A motor's rotor is balanced by adding putty at both ends, and this piece holds the putty; each motor has two, so 24,000 a year. It sits on a ground steel shaft seat of 20.02 mm with one face flat against the end of the rotor, where magnets lie between 32 and 38 mm diameter, and it must pass through a stator bore of 39.6 mm. There are 4 mm of length for it along the shaft. It turns at 3000 rpm, must stay tight from a cold store up to 155 °C, and may not disturb the magnets' field.

Steel would short-circuit the magnets' end faces, so the disc is aluminium. It is a plain ring, which is cheapest turned and parted from bar and then drilled. I choose 6061-T6 for its yield of 240 MPa, because the fit needs it.

Aluminium outgrows the shaft by 0.24 um a kelvin at this diameter. With a 19.96 mm bore the fit starts 0.06 mm tight, and 0.027 mm is left at 155 °C. Tolerances can take nearly all of that: with the seat at its least, 20.015 mm, and an H7 bore at its largest, 19.981 mm, the fit would start 0.034 mm tight and under 0.002 mm would be left, which the flattening of the two surfaces can use up. The disc could then come loose on a hot rotor. So I hold the bore to H6, 19.960 to 19.973 mm, with a fine last cut to Rz 4. At worst the fit then starts 0.042 mm tight, and 0.0096 mm is left at 155 °C. With Rz 3 on the seat, which is usual for a ground one, flattening takes 0.8 x (4 + 3) = 5.6 um of that. The last 0.004 mm still presses with 87 x 0.004 / 0.06 = 5.8 MPa on 220 mm² of bore, which at a friction of 0.1 grips with 128 N, ample for a disc of 7 g. At 20 °C a fit of 0.06 mm presses on the bore with 87 MPa, and the hoop stress there is 87 x (37² + 20²) / (37² - 20²) = 159 MPa. Together they come to 216 MPa, which is close to yield but below it. The tightest fit, 0.068 mm, grows to 0.078 mm in a cold store at -20 °C; the pressure is then 113 MPa and the combined stress about 280 MPa, so the skin of the bore and the edges of the holes yield a little. Across a hole the 5.5 mm of metal that remains carries 113 x 10 / 5.5 = 205 MPa on average, so the ring as a whole does not yield and keeps its grip. Heated to 200 °C the bore grows 0.085 mm and the disc slides on.

It is 37 mm across, inside the stator bore with 1.3 mm a side, and 4 mm thick. Twelve 3 mm holes on a 14.5 mm radius take the putty at any angle in 30 degree steps, and leave 3 mm of metal to the bore. A 0.5 mm chamfer leads the bore onto the seat.

The part in OpenSCAD (millimetres):

```openscad
// Balancing disc. Heated to 200 C and shrunk on the shaft. Its holes take the balancing putty.

$fn = 96;
eps = 0.01;

lead_in = 0.5;
core_bore = 19.98;
core_seat_d = core_bore + 0.04;  // the shaft's seat, ground to s6 on the 19.98 mm bore of the rotor's sheets
disc_d = 37;
disc_t = 4;
disc_holes = 12;
disc_hole_d = 3;
disc_hole_r = 14.5;
disc_bore = core_seat_d - 0.06;  // H6 and Rz 4, a shrink fit that stays tight on the hot rotor

// The section of a round feature from [diameter, z] pairs, to be revolved about z.
module half_section(points) {
    polygon([for (p = points) [p[0] / 2, p[1]]]);
}

module disc() {
    difference() {
        rotate_extrude()
            half_section([
                [disc_bore + 2 * lead_in, 0],
                [disc_d - 2 * lead_in, 0],
                [disc_d, lead_in],
                [disc_d, disc_t],
                [disc_bore, disc_t],
                [disc_bore, lead_in]
            ]);
        for (i = [0 : disc_holes - 1])
            rotate([0, 0, i * 360 / disc_holes])
                translate([disc_hole_r, 0, -eps])
                    cylinder(d = disc_hole_d, h = disc_t + 2 * eps);
    }
}

disc();
```
